Design the dark window in a toy robot's right toe, lit from behind by one 3 mm LED (flange 3.8 x 1, 5.2 tall) that points forward. It should glitter when lit. It goes in from inside, is glued to the toe, and must not come out forward when kicked.

Datum: ball's centre, y negative forward, z up, mm. The opening runs along y through the toe's wall, whose inside lies 2 mm under the base surface given below, or on a 50.5 mm sphere where that is farther out; with the skin the wall is 2.4 to 2.5 mm thick. Its corners (x, z) are (-15.8, -42), (-33.4, -41.6), (-32.7, -33.7), (-15.8, -38.7), radius 1.2; it is 0.25 larger all round at y = -6 and 0.15 smaller at y = -42.

The toe's base surface, with r = -y/40: a rounded box (exponent 3) about x = -24.5, half width 17.9(1 - r^4.5)^0.4, rising from z = -45.5 by 10.7(1 - r^3.5)^0.56, 30 % more at the outer edge and 30 % less at the inner, drafted 0.6°. The skin stands 0.4 outside it, or on a 53 mm sphere where that is farther out. 200,000 yearly.

A toe gets kicked and the window must let light through, so this is tinted polycarbonate, moulded in a polished cavity.

The plug follows the opening with 0.1 mm of play all round. Its face continues the toe's shape and stands 0.2 mm above the skin around it; where the skin is the sphere, it lies flush. The back follows the toe 2.3 mm under the base surface, which makes the window about 2.9 mm thick. Eight shallow domes on the back, 2.2 mm in radius and 0.22 mm proud, break up the light. Plain balls couldn't leave the mould, which has to open along y: the forward flanks of most would be undercut, by up to about 0.1 mm, and the ball that forms the highest one, at x = -28.8, z = -37.4, would also break out of the face toward the ball's centre, by over 1 mm. So each is trimmed to its 0.22 mm cap, and the cap runs on forward along y, with 1° of draft, until it meets the slope of the back.

The LED sits in a 5.2 mm socket with a 3.15 mm bore at x = -24.5, z = -41.8, and its flange stops at y = -26. The opening's taper is too slight to hold the lens. The socket does that: it reaches below the opening's lower edge and meets the toe's wall from inside, which also sets the depth. Only the glue keeps the lens from being knocked inward.

The part in CadQuery (millimetres):

```python
"""Right toe lens."""

import cadquery as cq
from math import cos, radians, sin, tan

SHAFT_H = 55.5  # ball's centre above the floor
DRAFT = 1
RIB_DRAFT = 0.6
FAR = 70  # beyond every piece
BALL_R = 52.5
WALL = 2
RELIEF = 0.5  # panels, rims and pads stand so proud
SHOE_X, SHOE_W, SHOE_MID, SHOE_TOP, SHOE_SLANT = 24.5, 35.8, -45.5, -34.8, 0.3
SHOE_FULL = (3, 4)  # squareness above and below the widest line
SHOE_L = 40
SHOE_TIP = -45.5
SHOE_FALL = [(4.5, 2.5), (3.5, 1.8), (2.6, 1.8)]  # fullness of plan, top and sole
SHOE_ROWS = [-0.1, 0.06, 0.22, 0.38, 0.52, 0.64, 0.745, 0.83, 0.895, 0.94, 0.972, 0.99, 0.998]
WELT = 0.4  # the upper stands over the sole
TOE_WINDOW, TOE_WINDOW_R = [(15.8, -42), (33.4, -41.6), (32.7, -33.7), (15.8, -38.7)], 1.2
LENS_DEPTH = 2.3  # of the lens's back under the sole's skin
TOE_WINDOW_Y, LENS_Y = -6, -19  # window and lens run forward from here
TOE_LAMP = (24.5, -26, -41.8)
BEAD_R, BEAD_H, BEADS = 2.2, 0.22, [(18.4, -40.8), (20.6, -40), (28.8, -40.4), (31.2, -40.2), (30.2, -39), (27.8, -38.6), (31.2, -37.9), (28.8, -37.4)]
FIT = 0.1  # play a side between mouldings
LAMP_D, LAMP_SOCKET_D = 3, 5.2  # LED 3 mm


def polar(radius, angle):
    return radius * cos(radians(angle)), radius * sin(radians(angle))


def slope(angle):
    return tan(radians(angle))


def polygon(points, radius, grow):
    """A rounded polygon, its sides moved outward by grow; points run anticlockwise."""
    flat = [cq.Vector(*p) for p in points]
    moved = []
    for before, here, after in zip(flat[-1:] + flat[:-1], flat, flat[1:] + flat[:1]):
        one, two = [(b - a).normalized().cross(cq.Vector(0, 0, 1)) for a, b in ((before, here), (here, after))]
        corner = here + (one + two) * (grow / (1 + one.dot(two)))
        moved.append((corner.x, corner.y))
    return cq.Sketch().polygon(moved + moved[:1]).vertices().fillet(radius + grow)


def rod_y(at, start, length, diameter, draft):
    """A round boss or hole that runs forward, of that diameter at its start, which widens by the draft."""
    radius = diameter / 2
    return cq.Workplane(
        obj=cq.Solid.makeCone(
            radius, radius + length * slope(draft), length, cq.Vector(at[0], start, at[1]), cq.Vector(0, -1, 0)
        )
    )


def ball(radius):
    return cq.Workplane("YZ").sphere(radius)


def rounded_box(angle, full):
    """A point of a unit outline between a circle (full = 2) and a square."""
    u, v = polar(1, angle)
    size = (abs(u) ** full + abs(v) ** full) ** (-1 / full)
    return u * size, v * size


def shoe(depth):
    """Toe of the left shoe, so deep under the sole's skin."""
    sections = []
    for row in SHOE_ROWS:
        reach = row * (SHOE_L - depth)
        plan, top, sole = [(1 - abs(row) ** p) ** (1 / q) for p, q in SHOE_FALL]
        lean, tip = depth + reach * slope(RIB_DRAFT), SHOE_TIP
        mid = tip + (SHOE_MID - tip) * top
        high, low = tip + (SHOE_TOP - lean - tip) * top - mid, mid - tip + (SHAFT_H - lean + tip) * sole
        points = []
        for angle in range(135, 495, 15):
            above = sin(radians(angle)) > 0
            u, v = rounded_box(angle, SHOE_FULL[not above])
            points.append(
                cq.Vector(
                    SHOE_X + u * (SHOE_W / 2 - lean) * plan,
                    -reach,
                    mid + v * (high * (1 + SHOE_SLANT * u * plan) if above else low),
                )
            )
        edge = cq.Edge.makeSpline(points, periodic=True, parameters=list(range(len(points) + 1)))
        sections.append(cq.Wire.assembleEdges([edge]))
    return cq.Workplane(obj=cq.Solid.makeLoft(sections))


def toe_window(grow):
    """Widens inward, where the lens comes from."""
    length = TOE_WINDOW_Y + SHOE_L + 2
    rear = polygon(TOE_WINDOW, TOE_WINDOW_R, grow + 0.25)
    front = polygon(TOE_WINDOW, TOE_WINDOW_R, grow - 0.15)
    return (
        cq.Workplane("XZ", origin=(0, TOE_WINDOW_Y, 0))
        .placeSketch(rear, front.moved(cq.Location(cq.Vector(0, 0, length))))
        .loft(ruled=True)
    )


def toe_bead(centre):
    """A ball's rear half that runs on forward and widens, so that the mould opens along y."""
    run = centre.y + SHOE_L
    return (
        cq.Workplane("YZ", origin=centre.toTuple())
        .moveTo(BEAD_R, 0)
        .threePointArc(polar(BEAD_R, 45), (0, BEAD_R))
        .lineTo(-run, BEAD_R + run * slope(DRAFT))
        .lineTo(-run, 0)
        .close()
        .revolve(360, (0, 0), (1, 0))
    )


def make_left_toe_lens():
    x, y, z = TOE_LAMP
    socket = rod_y((x, z), y, y + SHOE_L, LAMP_SOCKET_D, DRAFT)  # for the lamp

    back = shoe(LENS_DEPTH)
    back_skin = back.faces("not %PLANE").val()
    inside = shoe(WALL)
    room = ball(BALL_R - LENS_DEPTH).union(back)
    for bead_x, bead_z in BEADS:  # beaded from behind
        line = cq.Edge.makeLine(cq.Vector(bead_x, 0, bead_z), cq.Vector(bead_x, -SHOE_L, bead_z))
        spot = min((v.Center() for v in line.intersect(back.val()).Vertices()), key=lambda p: p.y)
        way = back_skin.normalAt(spot).normalized()
        bead = toe_bead(spot + way * (BEAD_R - BEAD_H))
        room = room.cut(bead.intersect(inside))  # trimmed, so that only its cap shows
    room = room.cut(socket)

    behind = (
        cq.Workplane("XY")
        .box(2 * FAR, FAR - LENS_Y, 2 * FAR, centered=(True, False, True))
        .translate((0, LENS_Y, 0))
    )
    return (
        shoe(-WELT - 0.2)
        .union(ball(BALL_R + RELIEF))
        .intersect(toe_window(-FIT))
        .union(socket.intersect(shoe(WALL + 0.02)))
        .cut(room)
        .cut(behind)
        .cut(rod_y((x, z), y, 7, LAMP_D + 1.5 * FIT, -RIB_DRAFT))
    )


result = make_left_toe_lens().mirror("YZ")
```
